A catch net for table tennis balls stands on a pole beside the launcher's upright column, and this bracket joins the two. The column is a plain aluminium tube of 50 mm diameter, free for 151 mm above the bracket, a fixed housing of 41.5 mm radius begins at 162 mm, a head that turns 30° to either side begins at 220 mm, with a foot of 52 mm radius and more reach above it, and the bracket is slid on from its top end before that housing; the pole is parallel to it, measures 21.8 mm at most, and drops in from above until its own collar, 30 mm across, rests on the bracket. Pole and net weigh about 2 kg. The bracket must stay where it is set, the pole must not come out sideways, and the column may not be drilled. It is used indoors and handled often by players; plan for 3,000 a year.

Two upright bores in one block do the job, and at 3,000 a year a die casting gives both without machining. A380 casts well and is stiff enough to keep the pole straight. Its rims are rounded by 0.5 mm for the players' hands, and its upright edges and inner corners by 1 mm: sharp inner corners would crack as the metal shrinks, and wear the die. 

The column's bore is 50.3 mm at mid-height and the pole's is 22 mm. Both widen toward the ends by 1° of draft, so they guide at their middle. With the axes 41 mm apart, 41 − 25.15 − 11 = 4.85 mm of metal stays between them. One shortfall follows: a straight pole meets the housing above, so it has to crank outward below it. A crank of 30 mm also passes the head's foot, as 41 + 30 − 10.9 = 60.1 mm is more than 52 mm; the bracket is turned so that the pole stands beside the column, outside the head's swing.

The pole's ring is open at the front. The gap is about 16 mm, too narrow for the pole to leave sideways, and beads thicken its lips. A round pole can still turn in the ring, and turned by 56° its crank touches the head's foot. The pole's collar therefore needs a tongue 14 mm wide on its underside, which drops into the gap and keeps the crank outward; it also passes a sideways push on the net on to the bracket.

A pad opposite the pole is tapped for an M4 set screw. At 0.5 N m it presses with about 600 N; friction on both sides, 2 × 0.15 × 600 = 180 N, holds the 20 N weight with no hole in the column. Against turning it gives only 180 × 0.025 = 4.5 N m, so a player's push of 15 N on the net, 300 mm from the column's axis, is enough to turn the bracket. Its bore is therefore bonded to the column with a gap-filling epoxy paste, on bare metal that is roughened and degreased, while the screw holds it in place; over the π × 50 × 28 = 4,400 mm² between the rounded rims, even 1 MPa holds more than 100 N m. The bracket's height and the pole's side are set before the epoxy hardens, as they can't be changed afterwards.

The model, in CadQuery, has only the bracket; the pole's crank of 30 mm and its collar's tongue of 14 mm are asked of the pole's designer:

```python
"""Net holder. The column's axis is the z axis, z = 0 lies at the bracket's mid-height, 14.5 mm below its top, and the pole is toward +x."""

import math
import cadquery as cq

DRAFT = 1
TUBE_D = 50
HOLDER_H = 29
HOLDER_D = 58
HOLDER_REACH = 41
POLE_D = 22
HOLDER_CORNER_R = 1  # upright edges and inner corners
HOLDER_RIM_R = 0.5


def lean(height, draft=DRAFT):
    return abs(height) * math.tan(math.radians(draft))


def polar(radius, angle, centre=(0, 0)):
    return centre[0] + radius * math.cos(math.radians(angle)), centre[1] + radius * math.sin(math.radians(angle))


def post(d, height, at=(0, 0), turn=0):
    """A round post of diameter d at the tip, thicker toward the root at z = 0."""
    cone = cq.Solid.makeCone(d / 2 + lean(height), d / 2, height)
    return cone.moved(cq.Location((*at, 0), (0, 0, turn)))


def core(d, height, at=(0, 0)):
    """A round core of diameter d at z = 0, thicker toward the top."""
    return cq.Solid.makeCone(d / 2, d / 2 + lean(height), height).moved(cq.Location((*at, 0)))


def net_holder_casting():
    half, fork = HOLDER_H / 2, (HOLDER_REACH, 0)

    # the upper half, which is then mirrored
    holder = cq.Workplane(obj=post(HOLDER_D - 0.4, half)).union(post(POLE_D + 7, half, fork))
    for angle in (-52, 52):  # beads, turned so that the bore cuts their seams away
        holder = holder.union(post(4.8, half, polar(POLE_D / 2 + 2.3, angle, fork), angle + 180))

    # pad for the set screw, proud enough for its radii
    pad_reach = HOLDER_D / 2 + 2.5
    pad = cq.Workplane("XY").moveTo(-pad_reach / 2, 0).rect(pad_reach, 10).extrude(half, taper=DRAFT)
    web = cq.Workplane("XY").moveTo(HOLDER_REACH / 2, 0).rect(HOLDER_REACH, 20).extrude(half, taper=DRAFT)
    holder = holder.union(pad).union(web)

    # the fork's mouth, widest at the top
    apex = (HOLDER_REACH - lean(half) / math.sin(math.radians(44)), 0)
    mouth = (
        cq.Workplane("XY", origin=(0, 0, half))
        .polyline([apex, polar(40, -44, apex), polar(40, 44, apex)])
        .close()
        .extrude(-half, taper=DRAFT)
    )
    holder = holder.cut(core(POLE_D, half, fork)).cut(mouth)
    holder = holder.edges().filter(lambda e: 1 < e.Center().z < half - 1).fillet(HOLDER_CORNER_R)

    holder = holder.cut(core(TUBE_D + 0.3, half))  # bonded to the column with epoxy paste
    holder = holder.faces(">Z").edges().fillet(HOLDER_RIM_R)
    return holder.mirror("XY", union=True)


side_hole = cq.Workplane("YZ").circle(4 / 2).extrude(-HOLDER_D)

result = net_holder_casting().cut(side_hole)
```
